A hexacopter's electronics bay is closed from above by a removable panel, which also carries the autopilot.

1. It lies flush in an opening in a 2 mm plate. The opening is 168 x 112 mm, with R8 corners centred on a 152 x 96 mm rectangle. Hollow arcs join them, of 520 mm radius along the sides and 280 mm across the ends.
2. It rests on four posts on a 140 x 79 mm rectangle about the same centre. M3 screws pass down through it into them, and 5 mm spacers press on it from above.
3. The autopilot has M3 holes on a 45 mm square at the centre.
4. Cables rise through it at both ends, and warm air must escape.
5. It lifts out without disturbing the plate around it.
6. 300 are needed a year, for outdoor use.

The posts carry the panel, so its edge needs no ledge and can simply follow the opening 1.5 mm inside it. That seam lets it drop in by hand and lift out again. I rout it from 2 mm carbon-epoxy sheet, the thickness of the surrounding plate, so the two lie flush.

Eight 3.2 mm holes take the post screws and the autopilot. Two ovals, 19 x 38 mm, sit 62 mm fore and aft of the centre, clear of the autopilot's holes, and pass the cables. Two pairs of 63 x 4 mm slots along the sides let warm air out. The outer slots still leave more than 5 mm of sheet to the edge at the waist.

The part in CadQuery (millimetres):

```python
"""Hatch."""

import math
import cadquery as cq

PLATE_T = 2
M3_CLEAR = 3.2
OVAL_L = 38
BOARD_PITCHES = (45, 30.5)  # standard autopilot and distribution board squares
DECK_CORNER_PITCH, DECK_CORNER_R = (152, 96), 8
DECK_SIDE_R, DECK_END_R = 520, 280
HATCH_SEAM = 1.5
HATCH_OVAL_PITCH, HATCH_OVAL_W = 124, 19
HATCH_SLOT_Y, HATCH_SLOT_L, HATCH_SLOT_W, HATCH_SLOT_PITCH = 37.5, 63, 4, 7.5
POST_PITCH = (140, 79)


def corners(pitch):
    return [(i * pitch[0] / 2, j * pitch[1] / 2) for i in (1, -1) for j in (1, -1)]


def hollow_side(along, across, corner_r, hollow_r):
    """Centre of a hollow arc that touches two corner rounds at (+-along, across), and where it meets the one at +along."""
    centre = across + math.sqrt((corner_r + hollow_r) ** 2 - along**2)
    share = corner_r / (corner_r + hollow_r)
    return centre, (along * (1 - share), across + (centre - across) * share)


def waisted_outline(pitch, corner_r, side_r, end_r):
    """Four round corners, joined by hollow arcs along both sides and across the ends."""
    x, y = pitch[0] / 2, pitch[1] / 2
    side_centre, (side_x, side_y) = hollow_side(x, y, corner_r, side_r)
    end_centre, (end_y, end_x) = hollow_side(y, x, corner_r, end_r)
    return (
        cq.Workplane("XY")
        .moveTo(side_x, side_y)
        .threePointArc((0, side_centre - side_r), (-side_x, side_y))
        .tangentArcPoint((-end_x, end_y), relative=False)
        .threePointArc((end_r - end_centre, 0), (-end_x, -end_y))
        .tangentArcPoint((-side_x, -side_y), relative=False)
        .threePointArc((0, side_r - side_centre), (side_x, -side_y))
        .tangentArcPoint((end_x, -end_y), relative=False)
        .threePointArc((end_centre - end_r, 0), (end_x, end_y))
        .tangentArcPoint((side_x, side_y), relative=False)
        .close()
    )


def deck_outline(inset=0):
    return waisted_outline(DECK_CORNER_PITCH, DECK_CORNER_R - inset, DECK_SIDE_R + inset, DECK_END_R + inset)


holes = (
    cq.Workplane("XY")
    .pushPoints(corners(POST_PITCH) + corners((BOARD_PITCHES[0], BOARD_PITCHES[0])))
    .circle(M3_CLEAR / 2)
    .extrude(PLATE_T)
)
ovals = (
    cq.Workplane("XY")
    .rarray(HATCH_OVAL_PITCH, 1, 2, 1)
    .ellipse(HATCH_OVAL_W / 2, OVAL_L / 2)
    .extrude(PLATE_T)
)
slots = (
    cq.Workplane("XY")
    .pushPoints([(0, i * HATCH_SLOT_Y + j * HATCH_SLOT_PITCH / 2) for i in (1, -1) for j in (1, -1)])
    .slot2D(HATCH_SLOT_L, HATCH_SLOT_W)
    .extrude(PLATE_T)
)

hatch = deck_outline(HATCH_SEAM).extrude(PLATE_T).cut(holes).cut(ovals).cut(slots)

result = hatch
```
